A robot's waist needs a hard stop in both directions. This piece takes the blow from a lug on the turning part and passes it to a buffer.

- Datums: the waist axis and the floor of a greased ring gutter, radii 127.5 to 178 mm at the floor, with 3 mm corner radii.
- Buffers: one on each side, radii 131 to 174 mm, 34 mm high. Their near ends lie 25° either side of the stop's middle.
- Keeper plate: 40 to 46 mm above the floor, with a slot of radii 139 to 170 mm, 72° long.
- Lug: 17° wide, underside 49 mm above the floor. At contact, its middle must stand 13° from the stop's, on either side.
- Roof over the slot: 58 mm above the floor at radius 165, higher further in.
- Load: 18 kN, while the buffer gives 65 mm.
- Quantity: 300 a year.

The stop has to slide with the buffer, so it is a loose block, milled from C45. Its body fills the 50° between the buffers and has their radii, 131 to 174 mm. At 38.5 mm high it covers their full end faces and runs 1.5 mm under the keeper. The lug pushes above the buffer's line, and the keeper stops the block from rearing; the body's 133 mm length keeps that reaction low.

A nose rises 17.5 mm through the slot, to 56 mm above the floor, and overlaps the lug by 7 mm. Contact at 13° with a 17° lug makes the nose 9° wide. Its radii of 143 to 165 mm leave at least 4 mm to the slot.

The nose bends over its root: 18 kN × 14 mm on 22 × 24 mm gives about 120 MPa, well within C45. Corners are rounded by 2 mm in plan.

CAD program (build123d, mm):

```python
"""Waist stop."""

from build123d import *

HERE = Location()


def up(height):
    return Pos(0, 0, height)


WAIST_STOP_R, WAIST_STOP_ARC, WAIST_STOP_H = (131, 174), 50, 38.5
STOP_NOSE_R, STOP_NOSE_ARC, STOP_NOSE_H = (143, 165), 9, 17.5


def sector(inner, outer, start, end, r=0, at=HERE):
    """A part of a ring between two angles, its corners rounded."""
    with BuildSketch(Plane(at)) as sketch:
        with BuildLine():
            arcs = [CenterArc((0, 0), radius, start, end - start) for radius in (outer, inner)]
            ends = [Line(*(arc @ k for arc in arcs)) for k in (0, 1)]
        make_face()
        if r:
            fillet([sketch.vertices().sort_by_distance(line @ k)[0] for line in ends for k in (0, 1)], r)
    return sketch.sketch


def centred_sector(radii, arc, r, at=HERE):
    return sector(*radii, -arc / 2, arc / 2, r, at)


def waist_stop_plan():
    return centred_sector(WAIST_STOP_R, WAIST_STOP_ARC, 2)


def waist_stop_nose():
    return centred_sector(STOP_NOSE_R, STOP_NOSE_ARC, 2, up(WAIST_STOP_H))


with BuildPart() as stop:
    extrude(waist_stop_plan(), WAIST_STOP_H)
    extrude(waist_stop_nose(), STOP_NOSE_H)

result = stop.part
```
